- Outer ring of a small outer-rotor motor. It holds the magnets and closes their magnetic circuit.
- Zero is the hub's shoulder, 44.5 mm across; distances run rearward.
- Hub rim: 42.46 mm outside, from 0 to 2.75.
- Magnets: 28 with alternating poles, each 3.8 mm wide, outer face at radius 21.23, from 1.95 to 7.45. They put about 1.05 T across the air gap.
- Housing bore: 45.4 mm, standing still. The motor's end wall is at 9.0.
- Turns at up to 4,850 rpm and passes on 0.42 N m.
- Indoor air, no seal; 2,000 a year.

Half of each magnet's flux turns sideways in this ring to reach the next pole, so it has to be magnetic steel. Plain S235 is enough: relative to the ring the magnets' field stands nearly still, so it needs no laminations.

The wall is 1 mm. Half a magnet is 1.9 mm wide, so the flux density is 1.05 × 1.9/1.0 = 2.0 T if only the steel over the magnets carries it, and about 1.5 T when it spreads over the full length. A much thinner wall would saturate. A thicker one would eat into the 0.45 mm left to the housing.

The ring is 7.5 mm long, from the hub's shoulder to just past the magnets. The first 2.75 mm sit on the hub's rim, which centres the ring. The inside is 42.5 mm and leaves 0.02 mm a side for adhesive. It is turned from tube and chamfered at both ends where parts slide in or pass close. Five microns of zinc keep off rust.

The model, in FreeCAD:

```python
"""Rotor yoke. The hub's shoulder, the brief's zero, is at z = 17.9 here; z runs rearward."""

import math

import FreeCAD as App
import Part
from FreeCAD import Vector

LEAD_IN = 0.3
STATOR_R = 20
AIR_GAP = 0.25
MAGNET_T = 1
YOKE_T = 1
MAGNET_R = STATOR_R + AIR_GAP
YOKE_IN_R = MAGNET_R + MAGNET_T
YOKE_R = YOKE_IN_R + YOKE_T
YOKE_Z, YOKE_END = 17.9, 25.4
ROTOR_YOKE = [(YOKE_IN_R, YOKE_Z, LEAD_IN), (YOKE_R, YOKE_Z), (YOKE_R, YOKE_END, LEAD_IN), (YOKE_IN_R, YOKE_END)]


def contour(corners):
    """The points of a turned outline, with its chamfers cut."""
    points = []
    for k, (r, z, *size) in enumerate(corners):
        if not size:
            points.append(Vector(r, 0, z))
            continue
        for other in (corners[k - 1], corners[(k + 1) % len(corners)]):
            share = size[0] / math.dist((r, z), other[:2])
            points.append(Vector(r + (other[0] - r) * share, 0, z + (other[1] - z) * share))
    return points


def half_section(corners):
    points = contour(corners)
    return Part.Face(Part.makePolygon(points + points[:1]))


yoke = half_section(ROTOR_YOKE).revolve(Vector(0, 0, 0), Vector(0, 0, 1), 360)

result = yoke
Part.show(result)
```
